In this servo one gear has to be driven low down and pass its torque on high up, with a fixed aluminium tower in between. Your part links the two levels.

Datum: the tower's axis at its top face, z up, mm. The tower is 9.2 across. The driving pinion, 13.2 away, has 14 teeth of module 0.4, 20°, shifted out by 0.4, at z −4.65 to −2.25. Wanted reduction: 52 to 14. The output side is a pinion on the same axis. Its lower end, z 0.2 to 2.6, is a spline: 11 teeth of module 0.6, shifted by 0.35, turned down to 7.1. A shoulder lies above it, and a shim 0.2 thick below.

Keep above z −4.65, where another wheel turns. Above z −2, keep within 7.5 of the axis. At stall the part passes 0.7 N m. Grease lubricated, 3,000 a year.

A hat solves the two levels: teeth on its brim, the spline in its crown, and the tower inside. It is 6.9 mm high. The 9.8 mm bore leaves 0.3 mm round the tower, and the 11.8 mm outside leaves a 1 mm wall.

The brim has 52 teeth, shifted in by 0.4 module to keep the centres, and is 1.9 mm thick, inside the pinion's 2.4 mm. The teeth carry 0.7 / 0.0104 = 67 N, so I use 16MnCr5, turned from both sides, hobbed and case-hardened at the brim.

The crown is 2.3 mm thick and stays soft. It is stopped off during hardening, because its broached hole is 0.05 mm under the spline's size and a hard crown might crack in the press. The shoulder and shim keep it captive. The crown's underside stays 0.3 mm above the tower, so only the shim rubs.

The part in FreeCAD (millimetres):

```python
"""Second wheel. A hat that covers the tower: teeth on its brim, the pinion in its crown.

Here z = 0 is the brim's underside, which lies 4.3 below the tower's top face.
"""

import math

import FreeCAD as App
import Part
from FreeCAD import Vector


class Gear:
    def __init__(self, module, teeth, shift):
        self.module, self.teeth, self.shift = module, teeth, shift


class Pinion:
    def __init__(self, gear, stub_d, minor_d, press):
        self.gear, self.stub_d, self.minor_d, self.press = gear, stub_d, minor_d, press


LEAD_IN = 0.3
PRESSURE_ANGLE, BACKLASH = 20, 0.015  # mm off each gear; with the play on the pins, 0.5 degrees at the output
SECOND_WHEEL = Gear(0.4, 52, -0.4)
SECOND_PINION = Gear(0.6, 11, 0.35)
PINION_2 = Pinion(SECOND_PINION, 7.1, 6.1, 0.05)  # its wheel's soft crown is captive between shoulder and shim
WHEEL_2_T = 1.9
HAT_D, HAT_BORE, HAT_H, HAT_ROOF = 11.8, 9.8, 6.9, 2.3


def tip_d(gear):
    return gear.module * (gear.teeth + 2 + 2 * gear.shift)


def root_d(gear):
    return gear.module * (gear.teeth - 2.5 + 2 * gear.shift)


def polar(radius, angle):
    return Vector(radius * math.cos(angle), radius * math.sin(angle), 0)


def rims(part, z):
    """The edges of a part that lie flat at that height."""
    return [e for e in part.Edges if abs(e.BoundBox.ZMin - z) + abs(e.BoundBox.ZMax - z) < 1e-4]


def round_rims(part, z, *diameters):
    return [e for e in rims(part, z) if isinstance(e.Curve, Part.Circle) and any(abs(2 * e.Curve.Radius - d) < 1e-4 for d in diameters)]


def half_tooth(gear, radius):
    """Half the angle that an involute tooth takes up at that radius."""
    pressure = math.radians(PRESSURE_ANGLE)
    base = gear.module * gear.teeth / 2 * math.cos(pressure)
    here = math.acos(min(base / radius, 1))
    thickness = math.pi / 2 + 2 * gear.shift * math.tan(pressure) - BACKLASH / gear.module
    return thickness / gear.teeth + (math.tan(pressure) - pressure) - (math.tan(here) - here)


def spline(points):
    curve = Part.BSplineCurve()
    curve.interpolate(points)
    return curve.toShape()


def gear_outline(gear):
    """Involute teeth with round roots, the first one on +X."""
    tip, root, pitch = tip_d(gear) / 2, root_d(gear) / 2, 2 * math.pi / gear.teeth
    foot = root + gear.module / 5
    radii = [foot + (tip - foot) * k / 4 for k in range(5)]
    edges = []
    for at in (k * pitch for k in range(gear.teeth)):
        rising = [polar(r, at - half_tooth(gear, r)) for r in radii]
        falling = [polar(r, at + half_tooth(gear, r)) for r in reversed(radii)]
        edges += [
            spline(rising),
            Part.Arc(rising[-1], polar(tip, at), falling[0]).toShape(),
            spline(falling),
            Part.Arc(falling[-1], polar(root, at + pitch / 2), polar(foot, at + pitch - half_tooth(gear, foot))).toShape(),
        ]
    return Part.Face(Part.Wire(edges))


def spline_hole(pinion):
    """Corners of a wheel's broached hole, which grips the lands of the pinion's stub."""
    gear, minor, major = pinion.gear, pinion.minor_d / 2, (pinion.stub_d - pinion.press) / 2
    radii = (minor, (minor + major) / 2, major)
    flank = [(r, half_tooth(gear, r)) for r in radii]
    tooth = [(r, -a) for r, a in flank] + [(major, 0)] + flank[::-1]
    return [polar(r, 2 * math.pi * k / gear.teeth + a) for k in range(gear.teeth) for r, a in tooth]


wheel = gear_outline(SECOND_WHEEL).extrude(Vector(0, 0, WHEEL_2_T))
wheel = wheel.fuse(Part.makeCylinder(HAT_D / 2, HAT_H)).removeSplitter()
wheel = wheel.cut(Part.makeCylinder(HAT_BORE / 2, HAT_H - HAT_ROOF))
corners = spline_hole(PINION_2)
hole = Part.Face(Part.makePolygon(corners + corners[:1]))
wheel = wheel.cut(hole.extrude(Vector(0, 0, HAT_H)))
wheel = wheel.makeChamfer(LEAD_IN, round_rims(wheel, 0, HAT_BORE) + round_rims(wheel, HAT_H, HAT_D))

result = wheel
Part.show(result)
```
